- The part closes a servo motor's front, carries its front bearing and hangs the 15 kg motor on a reducer. All depths run back from the reducer's face.
- Reducer: 130 mm register, 6 mm deep; four M10 bolts from behind on a 190 mm circle at 45°, with 20 mm washers. Its hub turns against the shaft shoulder at depth 0.
- Housing: front face at 30 mm, seat 142 mm across and 7.5 deep; M6 threads at ±66/±42, 3 mm dowel at 72/−32.
- Bearing 6205 (52 mm outside): 13 to 28 mm, free to slide; a wave spring 51 mm across needs the 2 mm before it.
- Shaft seal 35 × 7 mm on a 24 mm shaft, changed from the front; gear oil before it.
- End turns reach forward to 17 mm, between radii 38 and 61 mm.
- Bearing load 760 N; torque 22 N m; 120 °C; IP54.
- 2,000 a year.

One casting has to line up register, bearing and housing, so these are turned on a sand-cast A356 blank. Its risers stand on the flange, which is 15 mm thick.

The flange is 165 mm square. Behind it, a neck is relieved at R15.5 round each bolt, and 22 mm spot faces seat the washers. The M6 tie screws sink 7 mm into the front, so their heads stay below the reducer's face.

A 9 mm web with six ribs carries the bearing hub, 66 mm across, which leaves 7 mm of wall round the bearing. The ribs stop about 3 mm short of the end turns. The bearing seat is H6, so the outer ring can slide.

The seal is pressed in from the front against a 1.5 mm stop. The floor round it is turned 2 mm back, so the reducer's hub runs clear. At the rear, a 7 mm spigot has an O-ring groove, and the screws lie outside it.

The model, in build123d:

```python
"""Front shield. z = 0 is the flange face."""

from math import cos, radians, sin, tan
from build123d import *

CLEARANCE = {3: 3.4, 4: 4.5, 5: 5.5, 6: 6.6}
DRILL_POINT = 140
LEAD_IN = 0.5
SPIGOT_PLAY = 0.06
BEARING_PLAY = 0.01
DOWEL_DEPTH = 6
DOWEL_HOLE_D = 3.2
FLANGE = 165
BODY_AF, BODY_CORNER_R = 156, 9
LAND_W, LAND_H, LAND_EDGE_R = 78, 79, 1
FLANGE_T, FLANGE_CORNER_D = 15, 211
NECK_Z, NECK_FOOT_H, NECK_FILLET, RELIEF_R = -30, 81.5, 2, 15.5
MOUNT_PCD, MOUNT_HOLE_D, MOUNT_SPOT_D, MOUNT_SPOT_DEPTH = 190, 11, 22, 1.5  # for four M10 bolts with ISO 7089 washers
SPIGOT_D, SPIGOT_H = 130, 5  # j6
SPIGOT_BORE, FLOOR_D, FLOOR_Z = 114, 104, -2  # the floor is turned back, clear of a hub on the shaft's shoulder
WEB_T, SHIELD_ROOM_D, SHIELD_HUB_D, SHIELD_HUB_Z = 9, 128, 66, -29
WEB_Z = FLOOR_Z - WEB_T
RIBS, RIB_T, RIB_H = 6, 7, 3
TIE_SPAN = (132, 84)
TIE_SINK_D = 11
TIE_SINK = 7
SAND_STOCK, SAND_DRAFT, POCKET_DRAFT, CAST_R = 2.5, 1, 2, 3
SEAT_D = 142
INNER_SPIGOT_L = 7
GROOVE_D = 139
GROOVE_W = 2.8
GROOVE_AT = 3.5
END_DOWEL_AT = (72, -32)
FRONT_BEARING = (25, 33.6, 52, 15)
SEAL_D = 35
SEAL_STOP_T = 1.5
SEAL_STOP_D = 27


def polar(radius, angle, z=0):
    return Vector(radius * cos(radians(angle)), radius * sin(radians(angle)), z)


def bolt_circle(diameter, count, start):
    return [tuple(polar(diameter / 2, start + 360 / count * k))[:2] for k in range(count)]


def four_corners(width, height):
    return [(sx * width / 2, sy * height / 2) for sx, sy in ((1, 1), (-1, 1), (-1, -1), (1, -1))]


TIE_SCREWS = four_corners(*TIE_SPAN)
MOUNT_HOLES = bolt_circle(MOUNT_PCD, 4, 45)


def chamfered(corners):
    """A turned contour as (radius, z) points, from corners (diameter, z) or (diameter, z, chamfer)."""
    spots = [Vector(corner[0] / 2, corner[1]) for corner in corners]
    points = []
    for k, corner in enumerate(corners):
        if len(corner) == 2:
            points.append(spots[k])
        else:
            points += [spots[k] + (spots[j] - spots[k]).normalized() * corner[2] for j in (k - 1, (k + 1) % len(spots))]
    return [(point.X, point.Y) for point in points]


def half_section(corners):
    """The half section of a turned shape, to be revolved about z."""
    with BuildSketch(Plane.XZ) as section:
        Polygon(*chamfered(corners), align=None)
    return section.sketch


def rounded_outline(corners, plane=Plane.XY):
    """A polygon from corners (x, y, radius)."""
    with BuildSketch(plane) as outline:
        Polygon(*[corner[:2] for corner in corners], align=None)
        for x, y, radius in corners:
            if radius:
                fillet(outline.vertices().sort_by_distance((x, y, 0))[0], radius)
    return outline.sketch


def drafted(outline, z, length, angle):
    """A prism on an outline that lies at height z; it narrows by the draft angle as it goes."""
    base = Plane.XY.offset(z)
    with BuildPart() as prism:
        with BuildSketch(base):
            add(outline)
        extrude(amount=length)
        draft(prism.faces().filter_by(Plane.XY, reverse=True), base, angle if length > 0 else -angle)
    return prism.part


def circles(builder, *places):
    """The edges nearest to each (radius, z)."""
    return [builder.edges().sort_by_distance((0, radius, z))[0] for radius, z in places]


def drilled(diameter, depth):
    """A blind hole with the drill's point, from z = 0 down."""
    point = diameter / 2 / tan(radians(DRILL_POINT / 2))
    with BuildPart() as hole:
        revolve(half_section([(0, 0), (0, -depth - point), (diameter, -depth), (diameter, 0)]))
    return hole.part


def hexagon_height(across):
    """Height of the hexagon's sloping face at a distance from the middle."""
    return (BODY_AF / 2 - across * sin(radians(30))) / cos(radians(30))


def all_round(quarter, foot_h):
    """The upper right corners of the body, ending at the land, mirrored into a whole outline with its foot."""
    lower = [*quarter[:-1], (LAND_W / 2, foot_h, LAND_EDGE_R)]
    right = [(x, -y, r) for x, y, r in reversed(lower)] + quarter
    return right + [(-x, y, r) for x, y, r in reversed(right)]


LOBE = (BODY_AF / 2, hexagon_height(BODY_AF / 2), BODY_CORNER_R)
NECK_CORNERS = all_round([LOBE, (LAND_W / 2, hexagon_height(LAND_W / 2), CAST_R + 1), (LAND_W / 2, LAND_H, CAST_R)], NECK_FOOT_H)


def sealed_spigot(face_z, way):
    """Contour of a spigot with its O-ring groove, from its tip to the joint face."""
    diameter = SEAT_D - SPIGOT_PLAY
    far, near = (face_z + way * (GROOVE_AT + side * GROOVE_W / 2) for side in (1, -1))
    return [(diameter, face_z + way * INNER_SPIGOT_L, LEAD_IN), (diameter, far), (GROOVE_D, far),
            (GROOVE_D, near), (diameter, near), (diameter, face_z)]


SHIELD_END_Z = NECK_Z - INNER_SPIGOT_L
SHIELD_CORED_D = SEAL_STOP_D - 2 * SAND_STOCK
SHIELD_BORE = [
    (SHIELD_HUB_D + 2, SHIELD_HUB_Z), (FRONT_BEARING[2] + BEARING_PLAY, SHIELD_HUB_Z, 2 * LEAD_IN),
    (FRONT_BEARING[2] + BEARING_PLAY, WEB_Z), (SEAL_STOP_D, WEB_Z), (SEAL_STOP_D, 1)]
SEAL_Z = WEB_Z + SEAL_STOP_T
SEAL_SEAT = [  # the seal is changed from outside
    (FLOOR_D, 0), (FLOOR_D, FLOOR_Z), (SEAL_D + 2 * LEAD_IN, FLOOR_Z), (SEAL_D, FLOOR_Z - 2 * LEAD_IN), (SEAL_D, SEAL_Z)]


def front_shield_casting():
    """The sand casting with its machining stock; it parts at the flange face, z = 0."""
    stock, lean = SAND_STOCK, tan(radians(POCKET_DRAFT))
    back, hub_end, nose = SHIELD_END_Z - stock, SHIELD_HUB_Z - stock, SPIGOT_H + stock
    room_r, hub_r, seat_r = SHIELD_ROOM_D / 2, SHIELD_HUB_D / 2, FRONT_BEARING[2] / 2 - stock
    with BuildSketch() as neck:
        add(rounded_outline(NECK_CORNERS))
        with Locations(*MOUNT_HOLES):
            Circle(RELIEF_R, mode=Mode.SUBTRACT)
        fillet([corner for x, y in MOUNT_HOLES for corner in neck.vertices().sort_by_distance((x, y, 0))[:2]], CAST_R)
    with BuildSketch() as flange:
        Rectangle(FLANGE, FLANGE)
        Circle(FLANGE_CORNER_D / 2, mode=Mode.INTERSECT)
        fillet(flange.vertices(), CAST_R)
    with BuildPart() as rib:
        flank = [(RIB_T, WEB_Z + 1, 0), (RIB_T, WEB_Z, 0), (RIB_T / 2, WEB_Z, CAST_R), (RIB_T / 2 - 1, WEB_Z - RIB_H, 1)]
        section = flank + [(-y, z, r) for y, z, r in reversed(flank)]
        extrude(rounded_outline(section, Plane.YZ.offset(hub_r - 2)), room_r - hub_r + 4, dir=(1, 0, 0))
    with BuildPart() as casting:
        # Flange plate and neck, with a relief for each mounting bolt
        with BuildSketch():
            Circle(FLANGE_CORNER_D / 2 + stock)
        extrude(amount=-FLANGE_T)
        add(drafted(neck.sketch, NECK_Z - stock, stock - NECK_Z - FLANGE_T / 2, -SAND_DRAFT))
        flange_back = casting.faces().filter_by(Plane.XY).sort_by(Axis.Z)[1]
        fillet(flange_back.inner_wires()[0].edges(), NECK_FILLET)
        add(drafted(flange.sketch, 0, back, SAND_DRAFT), mode=Mode.INTERSECT)
        add(drafted(flange.sketch, 0, stock, POCKET_DRAFT))
        # Mounting spigot and housing spigot
        revolve(half_section([(SPIGOT_BORE - 4, 0), (SPIGOT_D + 2 * stock + 1, 0), (SPIGOT_D + 2 * stock, nose), (SPIGOT_BORE - 4, nose)]))
        revolve(rounded_outline([(0, 0, 0), (SPIGOT_BORE / 2, 0, CAST_R), (SPIGOT_BORE / 2 + 1, nose, 0), (0, nose, 0)], Plane.XZ),
                mode=Mode.SUBTRACT)
        revolve(half_section([(0, back), (SEAT_D + 2 * stock, back), (SEAT_D + 2 * stock + 1, NECK_Z), (0, NECK_Z)]))
        fillet(circles(casting, (SPIGOT_D / 2 + stock, stock), (SEAT_D / 2 + stock, NECK_Z - stock)), NECK_FILLET)
        # Room for the end turns round the bearing hub
        revolve(rounded_outline([
            (0, back, 0), (room_r, back, 0), (room_r + (back - WEB_Z) * lean, WEB_Z, CAST_R),
            (hub_r - (hub_end - WEB_Z) * lean, WEB_Z, CAST_R), (hub_r, hub_end, 0), (seat_r, hub_end, 0),
            (seat_r - 1, WEB_Z - stock, CAST_R), (SHIELD_CORED_D / 2 + 0.5, WEB_Z - stock, 0),
            (SHIELD_CORED_D / 2, 0, 0), (0, 0, 0)], Plane.XZ), mode=Mode.SUBTRACT)
        with PolarLocations(0, RIBS, 180 / RIBS):
            add(rib.part)
    return casting.part


outside, past = FLANGE_CORNER_D + 10, 2 * SAND_STOCK
dowel_hole = drilled(DOWEL_HOLE_D, DOWEL_DEPTH)
with BuildPart() as shield:
    add(front_shield_casting())
    revolve(half_section([(0, SPIGOT_H), (SPIGOT_D, SPIGOT_H, LEAD_IN), (SPIGOT_D, 0), (outside, 0),
                          (outside, SPIGOT_H + past), (0, SPIGOT_H + past)]), mode=Mode.SUBTRACT)
    revolve(half_section([(0, SHIELD_END_Z), *sealed_spigot(NECK_Z, -1), (outside, NECK_Z),
                          (outside, SHIELD_END_Z - past), (0, SHIELD_END_Z - past)]), mode=Mode.SUBTRACT)
    revolve(half_section([(0, SHIELD_HUB_Z - past), (SHIELD_BORE[0][0], SHIELD_HUB_Z - past), *SHIELD_BORE, (0, 1)]),
            mode=Mode.SUBTRACT)
    revolve(half_section([(0, 0), *SEAL_SEAT, (0, SEAL_Z)]), mode=Mode.SUBTRACT)
    with Locations(*[Location((x, y, -FLANGE_T), (180, 0, 0)) for x, y in MOUNT_HOLES]):
        CounterBoreHole(MOUNT_HOLE_D / 2, MOUNT_SPOT_D / 2, MOUNT_SPOT_DEPTH)
    with Locations(*TIE_SCREWS):
        CounterBoreHole(CLEARANCE[6] / 2, TIE_SINK_D / 2, TIE_SINK)
    with Locations((*END_DOWEL_AT, NECK_Z)):
        add(dowel_hole, rotation=(180, 0, 0), mode=Mode.SUBTRACT)

result = shield.part
```
